The upper front of a toy robot's hollow head, over which children pour slime.

Datum: head centre; x left, y back, z up. All mm.
- Skin: oval 90 wide, 78 high and deep; neighbours' walls are 1.6.
- Head back meets it at y 0. Its 2.6 screws come at x ±22.5, z 23.5, through 5.35 sockets 1.5 deep. Its lip reaches y −2 under the seam.
- The face meets it at z 5, falling 3° forward. The face's lip stands 2.3 up inside.
- Mask pegs, 2.85: x ±31, z 11.5, tips at y −22.
- Two sensor studs, 2.5 shank, 3.2 head: x ±12, y −5, heads seated at z 37.2.
- Horn keels, 2.1 thick, on the line x 34.5, z 17.5 to x 41, z 22.5, reaching y −1.9.
- Ear caps, 26 across, on axes through x ±42.3, z −7, 11° down; a 28 speaker behind the left one, rim 6 inside that point.
- No slime path at the studs.
- 100,000 a year.

Slime decides the layout: both stud holes go through unbroken plastic, ahead of the seam, with a flat seat for each head and 2.8 mm of material to cement the shank in.

It is an ABS moulding with a 1.6 wall. Screw bosses, 5.2 across, run to the back seam and 1.5 beyond it, so they also locate the head back. The blocks round the studs start 2.3 ahead of the seam, which leaves room for the other shell's lip.

The lower edge follows the 3° fall. That slope lets cavity and core shut on each other without rubbing.

Blind sockets of 2.95 take the mask's pegs. Short slots, 2.3 wide, take the front ends of the horns' keels. The upper part of the speaker's cradle is moulded in, with a 28.2 bore. A shallow panel line decorates the skin.

The stud holes point up, across the pull, so one slide forms both.

The part in CadQuery (millimetres):

```python
"""Crown."""

import math
import cadquery as cq

LEFT, RIGHT = 1, -1
WALL, RIB = 1.6, 1.2
DRAFT, RIB_DRAFT = 1.0, 0.6
SHUT_DRAFT = 3  # of edges along which a mould's halves shut on each other
PLAY = 0.15  # a side, in bearings and seats
LEAD = 0.4  # lead-in of pins, sockets and seats
ROOT_R = 0.5  # fillets at the roots of ribs and bosses
LINE_WIDE, LINE_DEEP = 0.6, 0.35  # panel lines
PILOT_D = 2.1
BOSS_D = 5.2
SPIGOT = 1.5  # a front shell's screw boss enters the back shell so far
HEAD_HALF, HEAD_R, HEAD_N = 45, 39, 2.15
CROWN_SEAM = 5
CROWN_SCREWS = [(22.5, 23.5), (-22.5, 23.5)]
CROWN_LINE = [(-29, 24.5), (-15.5, 29), (-11, 22.5), (0, 21.5), (11, 22.5), (15.5, 29), (29, 24.5)]
STUD_X = 12
STUD_Z = 37.2
STUD_HEAD = 3.2
STUD_Y = -5
STUD_GRIP = 2.8
STUD_D = 2.5
LIP_HIGH = 2
EAR_X = 42.3
EAR_Z = -7
EAR_TILT = 11
EAR_D = 26
EAR_BACK = -4.7  # underside of the ear's flange
SPEAKER_AT = EAR_BACK - 0.1 - RIB
KEEL, KEEL_T, KEEL_FRONT = [(34.5, 17.5), (41, 22.5)], 2.2, -2
MASK_PEGS = [(31, 11.5, -22), (-31, 11.5, -22)]  # x, z and the y of the tip
SPEAKER_D = 28  # outside diameter
SPEAKER_RIM = 2  # width of the gasket on the rim


def tan(angle):
    return math.tan(math.radians(angle))


def oval(half_u, half_v, n=2.0, count=16):
    """Points round an oval; n is 2 for an ellipse and more for a fuller one."""
    power = lambda value: math.copysign(abs(round(value, 9)) ** (2 / n), value)
    angles = [math.radians(k / 2) for k in range(721)]
    fine = [(half_u * power(math.sin(a)), half_v * power(math.cos(a))) for a in angles]
    return spaced(fine, count + 1)[:-1]


def spaced(points, count):
    """That many points at even steps along a line of points."""
    run = [0]
    for a, b in zip(points, points[1:]):
        run.append(run[-1] + math.dist(a, b))
    return [between(run, points, run[-1] * k / (count - 1)) for k in range(count)]


def between(keys, points, key):
    k = min(max(sum(other <= key for other in keys) - 1, 0), len(keys) - 2)
    return tuple(a + (b - a) * (key - keys[k]) / (keys[k + 1] - keys[k]) for a, b in zip(points[k], points[k + 1]))


def shifted(before, point, after, by):
    """A corner with both of its sides moved to the right by that much."""
    a = (cq.Vector(*point) - cq.Vector(*before)).normalized()
    b = (cq.Vector(*after) - cq.Vector(*point)).normalized()
    step = by / (1 + a.dot(b))
    return point[0] + (a.y + b.y) * step, point[1] - (a.x + b.x) * step


def strip(points, width):
    """The outline of a band along an open line of points."""
    past = lambda a, b: (2 * a[0] - b[0], 2 * a[1] - b[1])
    line = [past(points[0], points[1]), *points, past(points[-1], points[-2])]
    edge = lambda by: [shifted(*line[k:k + 3], by) for k in range(len(points))]
    return edge(width / 2) + edge(-width / 2)[::-1]


def rod(x, z, start, end, d, draft):
    """A round post or hole along -y, of diameter d at start, that widens by the draft."""
    length = start - end
    return cq.Solid.makeCone(d / 2, d / 2 + length * tan(draft), length, cq.Vector(x, start, z), cq.Vector(0, -1, 0))


def seat(start, end, d):
    """A bore along z in the seam of two shells. Each half has a lead-in at its mouth."""
    u, tip = d / 2 - 2 * LEAD, d / 2 + LEAD
    mouth = [(u, 2), (tip, 0), (u, -2), (-u, -2), (-tip, 0), (-u, 2)]
    bore = cq.Workplane("XY", origin=(0, 0, start)).circle(d / 2).extrude(end - start)
    return bore.union(cq.Workplane("XY", origin=(0, 0, start)).polyline(mouth).close().extrude(end - start))


def inset_line(points, inset, count=121):
    """Points along a smooth rising line (r, z), moved inward by inset."""
    line = cq.Edge.makeSpline([cq.Vector(r, z) for r, z in points])
    fine = [(line.positionAt(k / (count - 1)), line.tangentAt(k / (count - 1))) for k in range(count)]
    return [(p.x - inset * way.y, p.y + inset * way.x) for p, way in fine]


EGG = oval(HEAD_R, HEAD_HALF, HEAD_N, count=48)[23:0:-1]


def egg(inset):
    """The front half of the head, round about x; inset gives the same skin further in."""
    line = [(x, round(r, 6)) for r, x in spaced(inset_line(EGG, inset), 14)]
    return (
        cq.Workplane("XZ")
        .moveTo(line[0][0], 0)
        .lineTo(*line[0])
        .spline(line[1:], includeCurrent=True)
        .lineTo(line[-1][0], 0)
        .close()
        .revolve(180, (0, 0, 0), (1, 0, 0))
    )


def rib(x0, x1, z0, z1, start=0.0):
    """A web that runs along the pull from start to the wall."""
    wide, high, length = x1 - x0, z1 - z0, 45 - start
    more = 2 * length * tan(RIB_DRAFT)
    return (
        cq.Workplane("XZ", origin=((x0 + x1) / 2, -start, (z0 + z1) / 2))
        .rect(wide, high)
        .workplane(offset=length)
        .rect(wide + more, high + more)
        .loft(ruled=True)
    )


def screw_boss(x, z):
    """A hollow post from beyond the seam to the wall. Its nose has a lead-in too."""
    taper = (45 + SPIGOT) * tan(RIB_DRAFT)
    outline = [
        (PILOT_D / 2 + LEAD, SPIGOT),
        (BOSS_D / 2 - LEAD, SPIGOT),
        (BOSS_D / 2, SPIGOT - LEAD),
        (BOSS_D / 2 + taper, -45),
        (PILOT_D / 2 + 0.02 - taper, -45),
        (PILOT_D / 2 + 0.02, SPIGOT - LEAD),
    ]
    return cq.Workplane("XY", origin=(x, 0, z)).polyline(outline).close().revolve(360, (0, 0, 0), (0, 1, 0))


def ear_place(hand):
    """Its z points out of the ear."""
    return cq.Location(cq.Vector(hand * EAR_X, 0, EAR_Z), cq.Vector(0, 1, 0), hand * (90 + EAR_TILT))


def stud_hole(x):
    """With a flat seat for the stud's head."""
    r, head = STUD_D / 2 + 0.03, STUD_HEAD / 2 + PLAY
    outline = [(0, -STUD_GRIP - 0.5), (r, -STUD_GRIP - 0.5), (r, -0.2), (r + 0.2, 0), (head, 0), (head + 0.1, 4), (0, 4)]
    return cq.Workplane("XZ", origin=(x, STUD_Y, STUD_Z)).polyline(outline).close().revolve(360, (0, 0, 0), (0, 1, 0))


# A blind web behind the right ear, and the speaker's cradle behind the left one
web = rib(-30, 30, SPEAKER_AT, SPEAKER_AT + RIB - 0.1)
cradle = (
    rib(-35, 35, SPEAKER_AT - 1.2, SPEAKER_AT + RIB - 0.1)
    .cut(cq.Workplane("XY", origin=(0, 0, -20)).circle(SPEAKER_D / 2 - SPEAKER_RIM).extrude(20))
    .cut(seat(-20, SPEAKER_AT, SPEAKER_D + 0.2))
)

# The room inside the shell, with fillets where the webs stand on its wall
room = egg(WALL).cut(web.val().moved(ear_place(RIGHT))).cut(cradle.val().moved(ear_place(LEFT)))
room = room.edges().filter(lambda e: e.BoundingBox().ymin < -16).fillet(ROOT_R)

# Less the bosses and ribs for screws, studs and mask pegs
posts = [screw_boss(x, z) for x, z in CROWN_SCREWS]
for post in posts:
    room = room.cut(post)
for x in (STUD_X, -STUD_X):
    room = room.cut(rib(x - 2.6, x + 2.6, STUD_Z - STUD_GRIP, HEAD_R, LIP_HIGH + 0.3))
for x, z, tip in MASK_PEGS:
    room = room.cut(rod(x, z, tip + 1.3, -45, 5.6, DRAFT))

# Panel line
engraving = cq.Workplane("XZ").polyline(strip(CROWN_LINE, LINE_WIDE)).close().extrude(60).cut(egg(LINE_DEEP))

crown = egg(0).cut(engraving).cut(room)

# Seats of the ears in the seam, and slots for the keels
ear_seat = seat(EAR_BACK + 1, 4, EAR_D + 0.3)
keel_slot = cq.Workplane("XZ").polyline(strip(KEEL, KEEL_T + 0.1)).close().extrude(0.1 - KEEL_FRONT)
for hand in (LEFT, RIGHT):
    crown = crown.cut(ear_seat.val().moved(ear_place(hand)))
crown = crown.cut(keel_slot).cut(keel_slot.mirror("YZ"))

for x, z, tip in MASK_PEGS:
    crown = crown.cut(rod(x, z, tip, -45, 2.95, RIB_DRAFT))
for x in (STUD_X, -STUD_X):
    crown = crown.cut(stud_hole(x))

# The seam between face and crown falls toward the mask
fall = tan(SHUT_DRAFT)
below_seam = (
    cq.Workplane("YZ")
    .polyline([(5, CROWN_SEAM + 5 * fall), (-45, CROWN_SEAM - 45 * fall), (-45, -60), (5, -60)])
    .close()
    .extrude(70, both=True)
)
crown = crown.cut(below_seam)

# What the screw posts have beyond the seam
beyond = cq.Workplane("XY", origin=(0, 10, 0)).box(200, 20, 200)
for post in posts:
    crown = crown.union(post.intersect(beyond))

result = crown
```
